The driven wheel of a floor scrubber sits between two upright legs, and this is the leg; 600 a year. Datum is the wheel's axle. The crown that carries both legs has its underside 250 mm above the axle. The hub motor's end face bolts against the leg, over a 0.5 mm steel shim 78 mm across, with four M10 screws on a 56 mm circle, at 45 degrees to the vertical. A brake release in the middle of that face must stay reachable with a 6 mm hexagon key.

Two brush-deck links pivot on the outer face, on shoulder screws with M8 threads, 70 mm behind the axle and 85 and 165 mm above it. The brush deck leaves room from 100 mm behind the axle to 70 mm ahead, and the floor is 125 mm below. Allow 2,000 N upward per leg with shock, and 1200 N sideways at the floor, shared by the two legs. Water splashes everywhere.

Sideways load governs, because a flat leg is weakest that way. Each leg takes 600 N, and between the motor's upper screws and the crown there are 230 mm. Held at both ends, it bends with 600 × 230 / 2 = 69 N m. The weakest section runs through those screws' holes, where 103 mm of width is left at 10 mm thick. The stress there is 40 MPa, well within S235.

A laser-cut plate does everything needed: the leg is flat, and its top edge is straight for welding to the crown. It reaches 88 mm behind the axle to take the links' two M8 threads, and only 55 mm ahead. Below the links it narrows to a rounded foot that ends 43 mm below the axle, 82 mm clear of the floor. Four 11 mm holes take the motor's screws, and a 22 mm hole in the middle lets the brake key through the leg. The shim behind it is drawn with the four screw holes only, and shuts the key out: it needs a 22 mm hole in its middle too before it is made. Powder coat keeps the water off.

CAD program (build123d, mm):

```python
"""Fork leg. x is forward and y is up from the floor, so the wheel's axle lies at x = 0, y = 125."""

import math
from build123d import *

NOSE_Z = 437
DRIVE_D = 250
DRIVE_PCD = 56
RING_H = 25
SEAT_DEPTH = 3
GEAR_W = 24
GEAR_BOSS = 2
RING_Z = NOSE_Z + SEAT_DEPTH - RING_H
GEAR_Z = RING_Z - GEAR_BOSS - GEAR_W
GUARD_T = 2
CROWN_T = 12
LEG_T = 10
FORK_TOP = GEAR_Z - GUARD_T
FORK_Z = FORK_TOP - CROWN_T
DECK_LIFT = 60
LINK_REAR = -70
LINK_Z = (180, 260)
CLEAR = {3: 3.4, 4: 4.5, 5: 5.5, 6: 6.6, 8: 9, 10: 11, 12: 13.5}
CUT = Mode.SUBTRACT


def sin(degrees):
    return math.sin(math.radians(degrees))


def cos(degrees):
    return math.cos(math.radians(degrees))


def tan(degrees):
    return math.tan(math.radians(degrees))


def profile(points):
    """The face inside a polygon; a third number rounds that corner."""
    corners = []
    for before, here, after in zip([points[-1], *points], points, [*points[1:], points[0]]):
        p = Vector(*here[:2])
        a, b = (Vector(*before[:2]) - p).normalized(), (Vector(*after[:2]) - p).normalized()
        if len(here) > 2 and here[2]:
            half = a.get_angle(b) / 2
            corners.append([p + a * (here[2] / tan(half)), p + (a + b).normalized() * (here[2] / sin(half) - here[2]), p + b * (here[2] / tan(half))])
        else:
            corners.append([p])
    edges = []
    for here, after in zip(corners, [*corners[1:], corners[0]]):
        edges += [Edge.make_three_point_arc(*here)] if len(here) > 1 else []
        edges += [Edge.make_line(here[-1], after[0])] if (here[-1] - after[0]).length > 1e-6 else []
    face = Face(Wire(edges))
    return face if face.normal_at().Z > 0 else -face


def outline(points, mode=Mode.ADD):
    add(profile(points), mode=mode)


def holes(d, points):
    with Locations(*points):
        Circle(d / 2, mode=CUT)


def circle_of(d, count, start=0, centre=(0, 0)):
    return [(centre[0] + d / 2 * cos(start + 360 * k / count), centre[1] + d / 2 * sin(start + 360 * k / count)) for k in range(count)]


axle = (0, DRIVE_D / 2)
with BuildPart() as leg:
    with BuildSketch():
        outline([(-88, FORK_Z), (-88, 185, 20), (-45, 82, 30), (45, 82, 30), (55, 150, 60), (55, FORK_Z)])
        holes(CLEAR[10], circle_of(DRIVE_PCD, 4, 45, axle))
        holes(22, [axle])
        holes(8, [(LINK_REAR, z + DECK_LIFT / 2) for z in LINK_Z])
    extrude(amount=LEG_T)

result = leg.part
```
